A 290 g thermal camera stands on two foam ledges in the nose of a belly-landing drone and must stay there when a landing throws it forward with 29 N. Its flat rear face has a 1/4-20 socket, 8 mm deep, 46 mm above the plywood tray behind it, though the foam ledges can put that height out by a millimetre; the tray offers two M3 nuts, 27 mm either side of the centreline and 17 mm behind the camera's face. Two electronic boxes leave a gap from 40 mm on one side of the centreline to 39 mm on the other. One is needed per aircraft, 1,500 a year, for the dry inside of the body.

This is an angle between an upright face and a flat tray, so one fold in aluminium sheet does it: laser-cut 5052, which bends without cracking, 1.52 mm thick.

At 68 mm wide it passes between the boxes and still has metal outside the M3 holes. The forward pull acts 46 mm up, so the fold sees 29 x 46 = 1,330 N mm. Over 68 x 1.52² / 6 = 26 mm³ that is 51 MPa, about a quarter of the alloy's yield. The foot is 25 mm long with its screws 17 mm back. That is 14 mm behind the fold's outer round, so each takes about 48 N.

The upright is 60 mm high. Its camera hole is an upright slot, 6.6 x 8.6 mm, so the camera settles on its ledges before the screw is tightened and the bracket doesn't lift it off them. The outer corners are rounded to 4 mm, to spare leads and fingers.

CAD program (build123d, mm):

```python
"""Camera bracket. The upright's face lies at y = 0, the foot on z = 0."""

from build123d import *

PLY = 3
FLOOR = -52
LEDGE_Z = -29
M3_CLEAR = 3.4
TRAY_TOP = FLOOR + PLY
CAMERA_SCREW_Z = 26
BRACKET_SCREW_Z = LEDGE_Z - TRAY_TOP + CAMERA_SCREW_Z
BRACKET_T, BRACKET_W, BRACKET_H, BRACKET_FOOT, BRACKET_HOLE_X, BRACKET_HOLE_Y, BRACKET_CORNER, CAMERA_HOLE, CAMERA_SLOT = 1.52, 68, 60, 25, 27, 17, 4, 6.6, 8.6

with BuildPart() as bracket:
    with BuildSketch(Plane.YZ) as side:
        Polygon((0, 0), (BRACKET_FOOT, 0), (BRACKET_FOOT, BRACKET_T), (BRACKET_T, BRACKET_T), (BRACKET_T, BRACKET_H), (0, BRACKET_H), align=None)
        fillet(side.vertices().sort_by_distance((BRACKET_T, BRACKET_T))[0], BRACKET_T)
        fillet(side.vertices().sort_by_distance((0, 0))[0], 2 * BRACKET_T)
    extrude(amount=BRACKET_W / 2, both=True)
    fillet(bracket.edges().filter_by(Axis.Y).group_by(Axis.Z)[-1] + bracket.edges().filter_by(Axis.Z).group_by(Axis.Y)[-1], BRACKET_CORNER)
    with Locations((BRACKET_HOLE_X, BRACKET_HOLE_Y), (-BRACKET_HOLE_X, BRACKET_HOLE_Y)):
        Hole(M3_CLEAR / 2)
    with BuildSketch(Plane.XZ):
        with Locations((0, BRACKET_SCREW_Z)):
            SlotOverall(CAMERA_SLOT, CAMERA_HOLE, rotation=90)  # for the 1/4-20 UNC screw; the camera settles on its ledges
    extrude(amount=-BRACKET_T, mode=Mode.SUBTRACT)

result = bracket.part
```
